Two of these, one on each side, form the upper arm of a desktop robot between shoulder and elbow. One design must serve both sides. Distances run from the shoulder axis.

- The elbow axis is at 83 mm.
- On the driven side each end lies on a 28 mm disc with M2.5 threads on a 16 mm circle, at quarter turns from the arm's line. A 5.6 mm screw head stands proud at the disc's centre.
- On the other side discs of the same size, with the same threads, hold flanged bearings. The plate must keep each 9.5 mm flange in its seat, and clear a 5.6 mm screw head.
- The driven plate alone takes the servo's stall torque, 1.27 N m.
- A 9 mm lead bundle passes through the plate between 60 and 71 mm, and is tied to its edge at 52.5 mm with a 2.5 mm cable tie.
- Weight here loads the shoulder servo.
- Yearly need: 2,000.

A flat plate does the whole job, so it is laser cut from 2.5 mm 5052, tumbled and anodised. Its ends are round and 28 mm wide, like the discs they lie on. The centre holes are 8 mm: wide enough for the screw heads, narrow enough to trap the 9.5 mm bearing flanges.

Two windows 17 mm wide save weight, and the shorter one, from 58 to 72.5 mm, lets the leads through. Each end has three screws. A fourth would leave only about 1 mm of metal at the window's edge.

The web between the windows has two 6 mm holes near its edges, one of which takes the cable tie. Across these holes the stall torque gives 1,270 × 14 / 2,400 = 7.4 MPa. The 5.5 mm rails beside the long window are the weakest place. A load at the elbow that stalls the servo is 1,270 / 83 = 15.3 N, and half of it bends each rail over half the window's length: 7.65 × 18.25 / 12.6 = 11.1 MPa. The arm's own bending, 830 N mm at the window's middle, adds 830 / (22.5 × 13.75) = 2.7 MPa. Together that is about 14 MPa, which is still low for this alloy. There are also a 3 mm hole in the web and a 2 mm hole near each end.

The part in build123d (millimetres):

```python
"""Upper arm plate."""

from math import cos, radians, sin
from build123d import *

SHEET = 2.5
M25_CLEAR = 2.8
HORN_PCD = 16
HORN_RECESS_D = 8
UPPER_L, UPPER_W = 83, 28
UPPER_WINDOWS, UPPER_WINDOW_W, UPPER_WINDOW_R = ((10.5, 47), (58, 72.5)), 17, 4
TIE_HOLE_X, TIE_HOLE_Y, TIE_HOLE_D, MID_HOLE_D = 52.5, 8.3, 6, 3
PIN_HOLE_X, PIN_HOLE_D = 7, 2


def polar(radius, angle):
    return radius * cos(radians(angle)), radius * sin(radians(angle))


def ring_of(pcd, count, start=0):
    return [polar(pcd / 2, start + 360 * k / count) for k in range(count)]


HORN_HOLES = ring_of(HORN_PCD, 4)
PLATE_HOLES = HORN_HOLES[1:]  # the fourth lies too close to the edge of the link's window


def row_of(count, pitch):
    """Places in a line along y, centred on the origin."""
    return [(0, (k - (count - 1) / 2) * pitch) for k in range(count)]


def horn_seat():
    """Centre hole and three screw holes for a horn or an idler disc."""
    with BuildSketch() as seat:
        Circle(HORN_RECESS_D / 2)
        with Locations(PLATE_HOLES):
            Circle(M25_CLEAR / 2)
    return seat.sketch


with BuildPart() as plate:
    with BuildSketch():
        with Locations((UPPER_L / 2, 0)):
            SlotCenterToCenter(UPPER_L, UPPER_W)
        for start, end in UPPER_WINDOWS:
            with Locations(((start + end) / 2, 0)):
                RectangleRounded(end - start, UPPER_WINDOW_W, UPPER_WINDOW_R, mode=Mode.SUBTRACT)
        with Locations(Pos(0, 0), Pos(UPPER_L, 0) * Rot(Z=180)):
            add(horn_seat(), mode=Mode.SUBTRACT)
            with Locations((PIN_HOLE_X, 0)):
                Circle(PIN_HOLE_D / 2, mode=Mode.SUBTRACT)
        with Locations((TIE_HOLE_X, 0)):
            Circle(MID_HOLE_D / 2, mode=Mode.SUBTRACT)
            with Locations(row_of(2, 2 * TIE_HOLE_Y)):
                Circle(TIE_HOLE_D / 2, mode=Mode.SUBTRACT)
    extrude(amount=SHEET)

result = plate.part
```
